Design the back half of a prosthetic thumb's end piece. Datum: the end joint's pin, x to the tip, z out of the back.

- One chain link lies on z = 0 from x = 0 to 12.7. Its plates are 7.5 wide overall and 8.4 high, and its pins are 8.8 long.
- The gripping half below is 20 wide, narrowing to 12 at x = 33. An M3 screw at x = 7.2 clamps the two round the link; the underside of its head is at z = 12.6.
- The joint moves from 12° bent backward to 16° forward. This half must stop the backward end. Two sensor leads cross the joint close beside the pin, on the −y side, and need a notch of 2.5 mm radius round its axis.
- The tip must stand a 50 N push at x = 33.
- A 6 mm opening spring comes from behind at z = 8.3 and hooks round the screw.
- The thumb should look slim at its end and catch on nothing.
- Quantity: 30 a year. Moulds are ruled out.

The screw and spring need height only near the joint. The back is therefore 13 mm high there and falls to 2.5 at the tip, in one smooth slope. It is powder-printed in PA12, which allows that free shape without a mould.

The underside carries the link's imprint and stands 0.4 mm off the gripping half, so the screw clamps steel and not a plastic seam. The spring enters a 6.4 mm tunnel from the rear, and a slot takes its eye round the screw. A spot face at z = 12.6 seats the head.

For the backward stop, a cheek outside y = −4.75 reaches to the pin, with the leads' notch round it. Its face leans 6°, half of the 12° allowed; the neighbour supplies the other half. The push gives 50 × 33 = 1,650 N mm, so about 300 N on some 25 mm², or 12 MPa.

Pockets from the seam, beside the solid spine, leave 1.6 mm walls, or 1.3 square to the slope near the tip, and save weight at the finger's end. The spine is 5.5 mm to each side, because the recess for the link's front pin reaches 4.65. That leaves 0.85 mm beside the pin's ends; 5.3 would leave only 0.65, and powder printing wants about 0.8.

The model, in CadQuery:

```python
"""Thumb tip back."""

import math
import cadquery as cq

PITCH = 12.7
LOBE = 4.2
WAIST = 2.8
PIN_D = 3.6
PIN_LONG = 8.8
LINK_WIDE = 7.5
BED_PLAY = 0.25
SWING_PLAY = 0.5
BED_LEAD, CLAMP_GAP = (0.8, 1.8), 0.4
COIL_Z = 8.3
TUNNEL_D = 6.4
EYE_SLOT = 2.0
EYE_REACH = 3.6
M3_CLEAR = 3.4
THUMB_STOPS = (-12, 16)
SEAM = 0.6
CHEEK_Y, CHEEK_HIGH, CHEEK_NOTCH = -4.75, 9, 2.5
ROWS = [(2.5, 19, 13, 12.5, 12), (9, 20, 13, 12.5, 12), (18, 20, 11.5, 12.5, 13), (26, 19, 8, 11.5, 13), (31, 17, 4.5, 8, 11), (33, 12, 2.5, 5, 7)]
SCREW = 7.2
HEAD_Z, SPOT_D = 12.6, 6.6
BLOCK_WALL, BLOCK_END, BLOCK_SPINE, CHEEK_LONG = 1.6, 2, 5.5, 8  # backs and pads are cored out from the seam, beside their spine and clear of their cheeks; the spine leaves 0.85 beside a pin's end


def polar(r, angle):
    return r * math.cos(math.radians(angle)), r * math.sin(math.radians(angle))


def smooth(rows, x):
    """The row at x, on curves that pass through the rows and never overshoot them."""
    k = max(0, min(len(rows) - 2, sum(r[0] <= x for r in rows) - 1))
    rates = [[(v - u) / (b[0] - a[0]) for u, v in zip(a, b)] for a, b in zip(rows, rows[1:])]
    slopes = [rates[0], *([2 * p * q / (p + q) if p * q > 0 else 0 for p, q in zip(a, b)] for a, b in zip(rates, rates[1:])), rates[-1]]
    h = rows[k + 1][0] - rows[k][0]
    t = (x - rows[k][0]) / h
    return [(1 + 2 * t) * (1 - t) ** 2 * a + t * (1 - t) ** 2 * h * p + t * t * (3 - 2 * t) * b + t * t * (t - 1) * h * q
            for a, b, p, q in zip(rows[k], rows[k + 1], slopes[k], slopes[k + 1])]


def link_outline(grow=0.0):
    hollow = (PITCH ** 2 / 4 + WAIST ** 2 - LOBE ** 2) / (2 * (LOBE - WAIST))
    x, y = polar(LOBE + grow, math.degrees(math.atan2(WAIST + hollow, PITCH / 2)))
    return (
        cq.Workplane("XZ")
        .moveTo(x, -y)
        .threePointArc((-LOBE - grow, 0), (x, y))
        .threePointArc((PITCH / 2, WAIST + grow), (PITCH - x, y))
        .threePointArc((PITCH + LOBE + grow, 0), (PITCH - x, -y))
        .threePointArc((PITCH / 2, -WAIST - grow), (x, -y))
        .close()
    )


def link_bed():
    """A link's imprint, which bears on its plates' edges and flanks, with a lead-in at the seam."""
    half, (mouth, grip) = LINK_WIDE / 2, BED_LEAD
    side = [(half, -grip), (half + BED_PLAY, -mouth), (half + BED_PLAY, mouth), (half, grip)]
    pins = (
        cq.Workplane("XZ")
        .pushPoints([(0, 0), (PITCH, 0)])
        .circle(PIN_D / 2 + BED_PLAY)
        .extrude(PIN_LONG / 2 + BED_PLAY, both=True)
    )
    return (
        cq.Workplane("YZ")
        .polyline(side + [(-y, -z) for y, z in side])
        .close()
        .extrude(2 * PITCH, both=True)
        .intersect(link_outline(BED_PLAY).extrude(PITCH, both=True))
        .union(link_outline().extrude(half, both=True))
        .union(pins)
    )


def swing_room(most, least):
    """The room that the next link sweeps from least to most degrees."""
    r = LOBE + SWING_PLAY
    bottom = polar(r, 270 + most)
    far = [p + q for p, q in zip(bottom, polar(30, 180 + most))]
    return (
        cq.Workplane("XZ")
        .moveTo(*bottom)
        .threePointArc(polar(r, (least + most) / 2), polar(r, 90 + least))
        .line(*polar(30, 180 + least))
        .lineTo(*far)
        .close()
        .extrude(-CHEEK_Y, both=True)
    )


def stop_gap(least, most):
    """What is cut from a piece, so that its faces meet the next one's at least and at most degrees."""
    corners = [(0, 0), polar(22, 90 + least / 2), (-22, 22), (-22, -22), polar(22, most / 2 - 90)]
    return (
        cq.Workplane("XZ")
        .polyline(corners)
        .close()
        .extrude(20, both=True)
        .union(cq.Workplane("XZ").circle(CHEEK_NOTCH).extrude(20))
    )


def block_section(x, wide, high, crown):
    """Half a block's outline; the edge at the seam is broken."""
    seam, foot, top = cq.Vector(x, wide / 2 - SEAM, 0), cq.Vector(x, wide / 2, SEAM), cq.Vector(x, crown / 2, high)
    belly = cq.Vector(x, crown / 2 + (wide - crown) / 2 * 0.74, (high + foot.z) * 0.54)
    over = lambda p: cq.Vector(p.x, -p.y, p.z)
    return cq.Wire.assembleEdges([
        cq.Edge.makeLine(seam, foot),
        cq.Edge.makeThreePointArc(foot, belly, top),
        cq.Edge.makeLine(top, over(top)),
        cq.Edge.makeThreePointArc(over(top), over(belly), over(foot)),
        cq.Edge.makeLine(over(foot), over(seam)),
        cq.Edge.makeLine(over(seam), seam),
    ])


def block_body(rows):
    first, last = rows[0][0], rows[-1][0]
    even = [smooth(rows, first + (last - first) * math.sin(k * math.pi / 24)) for k in range(11)] + [rows[-1]]
    return cq.Workplane(obj=cq.Solid.makeLoft([block_section(x, wide, back, crown) for x, wide, back, _, crown in even]))


def cheek(row):
    """The side of a block's end that lies beyond CHEEK_Y, toward -y, run on past the pin."""
    x, wide, back, _, crown = row
    lug = cq.Solid.extrudeLinear(block_section(x, wide, back, crown), [], cq.Vector(-x - 1, 0, 0))
    room = cq.Workplane("XY").box(120, 20, 2 * CHEEK_HIGH).translate((0, CHEEK_Y - 10, 0))
    return cq.Workplane(obj=lug).intersect(room)


def spring_tunnel(screw):
    """A spring's tunnel, from the slot in which its eye goes round the screw."""
    slot = cq.Workplane("XY").box(6.4, TUNNEL_D - 0.4, EYE_SLOT).translate((screw - 0.6, 0, COIL_Z))
    return (
        cq.Workplane("YZ", origin=(screw - EYE_REACH + 0.3, 0, COIL_Z))
        .circle(TUNNEL_D / 2)
        .extrude(-30)
        .union(slot)
    )


def block_core(rows):
    """The pockets in a back. A spine stays along the chain, round the spring and the screws."""
    first, last = max(rows[0][0], 3) + BLOCK_END, rows[-1][0] - BLOCK_END - 1.5
    sections = [
        block_section(x, wide - 2 * BLOCK_WALL, back - BLOCK_WALL + SEAM, crown - BLOCK_WALL)
        for x, wide, back, _, crown in (smooth(rows, first + (last - first) * k / 6) for k in range(7))
    ]
    return (
        cq.Workplane(obj=cq.Solid.makeLoft(sections))
        .translate((0, 0, -SEAM))
        .cut(cq.Workplane("XY").box(2 * (SCREW + SPOT_D / 2 + 1), 2 * BLOCK_SPINE, 40))
        .cut(cq.Workplane("XY").box(2 * (PITCH + LOBE + BLOCK_WALL), 2 * BLOCK_SPINE, 2 * (LOBE + BLOCK_END)))
        .cut(cq.Workplane("XY").box(2 * (CHEEK_LONG + CHEEK_NOTCH), 20, 40).translate((0, -10, 0)))
    )


least, most = THUMB_STOPS

back = (
    block_body(ROWS)
    .union(cheek(ROWS[0]))
    .cut(stop_gap(least, most))
    .cut(swing_room(most, least - 6))
    .cut(link_bed())
    .cut(block_core(ROWS))
    .cut(cq.Workplane("XY").center(SCREW, 0).circle(M3_CLEAR / 2).extrude(20, both=True))
    .cut(cq.Workplane("XY").box(120, 60, 2 * CLAMP_GAP))
    .cut(spring_tunnel(SCREW))
    .cut(cq.Workplane("XY", origin=(SCREW, 0, HEAD_Z)).circle(SPOT_D / 2).extrude(2))
)

result = back
```
